- Passes the thrust of a small mitre gear to the ball bearing that locates its shaft.
- Datum: the bearing's face, square to the shaft.
- Shaft: 10 mm, up to 5,250 rpm. The spacer turns with it.
- Bearing: 10 x 15 x 4 mm. Its inner ring is 11.6 mm across at the face. The outer ring turns at another speed and must not be touched.
- Gear: its hub, 15 mm across, ends 25 mm from the datum.
- Another gear turns beside the gap. Its teeth come within 12.7 mm of the shaft's axis.
- Thrust: about 25 N toward the bearing.
- It runs in gear oil.
- 200 a year.

The gap is 25 mm, so that is the length. What remains is to touch only the inner ring, which leaves a very narrow land.

A plain tube of 11.6 mm would do that, but its wall would be 0.7 mm over the whole length, easily dented and awkward to chuck. I keep that size for the first 2 mm only and make the rest 14 mm across. This is still inside the gear's 15 mm hub and at least 5.7 mm clear of the gear beside it. The nose has about 24 mm² of section, so 25 N presses it with 1 N/mm².

The bore is 10.2 mm and slips over the shaft. Edge breaks are only 0.1 mm, since larger ones would eat up the land. It is turned from C45 bar in one go with its bore reamed, then blackened against rust in store.

CAD program (FreeCAD, mm):

```python
"""Gear spacer."""

import FreeCAD as App
import Part
from FreeCAD import Vector

BEVEL_5_AT, BEVEL_6_AT = 655, 700  # apexes of the mitre pairs
CARTRIDGE_NOSE = 35
SHAFT_D = 10
MITRE_FRONT = 15
SPACER_LONG = BEVEL_6_AT - CARTRIDGE_NOSE - BEVEL_5_AT + MITRE_FRONT

# takes the mitre gear's thrust to the bearing
outside = [(11.6, 2), (14, SPACER_LONG)]
inside = SHAFT_D + 0.2
edge = 0.1

(nose_d, nose_end), (body_d, body_end) = outside
nose = Part.makeCylinder(nose_d / 2, nose_end)
body = Part.makeCylinder(body_d / 2, body_end - nose_end, Vector(0, 0, nose_end))
bore = Part.makeCylinder(inside / 2, SPACER_LONG)
spacer = nose.fuse(body).cut(bore).removeSplitter()

# free edges, all but the inner corner at the shoulder
free = [
    e for e in spacer.Edges
    if isinstance(e.Curve, Part.Circle)
    and not (abs(e.Curve.Center.z - nose_end) < 1e-3 and abs(e.Curve.Radius - nose_d / 2) < 1e-3)
]
result = spacer.makeChamfer(edge, free)
Part.show(result)
```
